At the front of a lifting gantry, two posts of 140 x 60 x 4 mm tube stand 1,640 mm apart across the line, with their 60 mm depth in that direction, and a jaw pushes each outward with 1.87 kN at any height from 890 to 2,090 mm above the floor. This part backs up one post along its front face and joins it to a header of 60 x 60 x 3 mm tube, whose top lies at 3,050 mm and whose ends are mitred at 45 degrees. It stands indoors, and 80 are made a year.

The header's mitre settles the section: 60 x 60 x 3 tube in S235, so that the two meet edge to edge. The leg is sawn square below and at 45 degrees above, and it can be welded to the post's front face, which is as wide as the leg.

It is also worth its weight in stiffness. Across the line the post has a second moment of 938,000 mm⁴ and the leg 351,000, so the leg takes 27% of the bending. With 1.87 kN at mid-height of a 3.05 m span, the pair sees 1.43 kN m, or 33 MPa.

The leg is 2,535 long on its centre line and begins 485 above the floor. Below that the post manages alone: with the jaw at its lowest, the moment there is 1.87 x 2,160 / 3,050 x 0.485 = 0.64 kN m, or 21 MPa in the plain tube.

The part in CadQuery (millimetres):

```python
"""Portal leg. The origin lies on its centre line at the lower end, 485 above the floor; Z is up and +X looks outward across the line."""

import math

import cadquery as cq

FRAME_TOP = 3050
PORTAL_TUBE = (60, 60, 3)
PORTAL_Z = 485


def hollow_section(size, length):
    w, h, wall = size
    outer = cq.Workplane("XY").rect(w, h).extrude(length).edges("|Z").fillet(2 * wall)
    inner = (
        cq.Workplane("XY")
        .rect(w - 2 * wall, h - 2 * wall)
        .extrude(length)
        .edges("|Z")
        .fillet(wall)
    )
    return outer.cut(inner)


def tube(size, length, end):
    """A sawn tube along Z, square at the start; end is its mitre."""
    spare = size[0]
    rise = spare * math.tan(math.radians(end))
    top = length + rise + spare
    waste = (
        cq.Workplane("XZ")
        .polyline([(-spare, length - rise), (spare, length + rise), (spare, top), (-spare, top)])
        .close()
        .extrude(size[1], both=True)
    )
    return hollow_section(size, length + rise).cut(waste)


size = PORTAL_TUBE
length = FRAME_TOP - PORTAL_TUBE[0] / 2 - PORTAL_Z
end = 45

result = tube(size, length, end)
```
